In a vacuum oven's door, a glass pane slides a few millimetres to and fro so that it can settle on its gasket. Four of these parts guide it. Distances run rearward from the inner face of the door's steel shell, on which each one stands.

- Two 1 mm plates on the pane's edge, with 9 mm holes, slide along it between 14 and 21 mm.
- A coil spring, 9.6 mm inside and 12 mm outside, surrounds it and pushes the plates rearward.
- A stop washer, 12 x 4.3 x 1 mm, ends the travel. Its rear face lies at 22 mm, and an M4 x 8 pan-head screw holds it from behind.
- With the door open, the spring presses the plates on the washer with 14 N. The pane unit weighs 2.6 kg; assume that two of the four carry it.
- The oven runs up to 210 °C and is wiped with alcohol.
- 2,000 a year.

Plates must slide here for years without sticking, so the surface should need no coating that could scuff or build up. Bright 304 stainless bar gives that as bought. Only the ends are worked: face, drill, tap and part off on a lathe, then stud weld to the shell.

The diameter is 8 mm. That leaves 0.5 mm all round in the plates' holes, so the pane can tilt to meet its gasket, and 0.8 mm inside the spring. Strength does not decide it: half the pane's weight, 13 N, acting 20 mm out gives 13 x 20 / 50 = 5 MPa at the foot. The M4 thread matters more, as it leaves a 2 mm wall for the washer to sit on.

The length is 21 mm, which puts the 1 mm washer's rear face at 22. The screw enters 7 mm, so I tap 9 mm deep and drill to 12. The last 9 mm at the weld stay solid. A 0.4 mm chamfer leads the plates on.

The part in OpenSCAD (millimetres):

```openscad
// Guide rod.

$fn = 96;

WIDE_WASHER = [12, 4.3, 1];
DOOR_Y = -37;
DOOR_DEPTH = 24;
DOOR_T = 1.2;
LINER_T = 0.8;
ROD_D = 8;
ROD_Y = DOOR_Y + DOOR_T;
LINER_Y = DOOR_Y + DOOR_DEPTH - LINER_T;
STOP_Y = LINER_Y - WIDE_WASHER[2];
ROD_LENGTH = STOP_Y - ROD_Y;
ROD_CHAMFER = 0.4;
ROD_TAPPED = 9;
ROD_DRILLED = 12;
eps = 0.01;

module disc(d, z0, z1) {
    translate([0, 0, z0])
        cylinder(d = d, h = z1 - z0);
}

// Stud welded inside the door's shell, on z = 0; tapped M4.
module tapped_rod(d, length) {
    difference() {
        hull() {
            disc(d, 0, length - ROD_CHAMFER);
            disc(d - 2 * ROD_CHAMFER, 0, length);
        }
        disc(4, length - ROD_TAPPED, length + eps);
        disc(3.3, length - ROD_DRILLED, length + eps);
    }
}

tapped_rod(ROD_D, ROD_LENGTH);
```
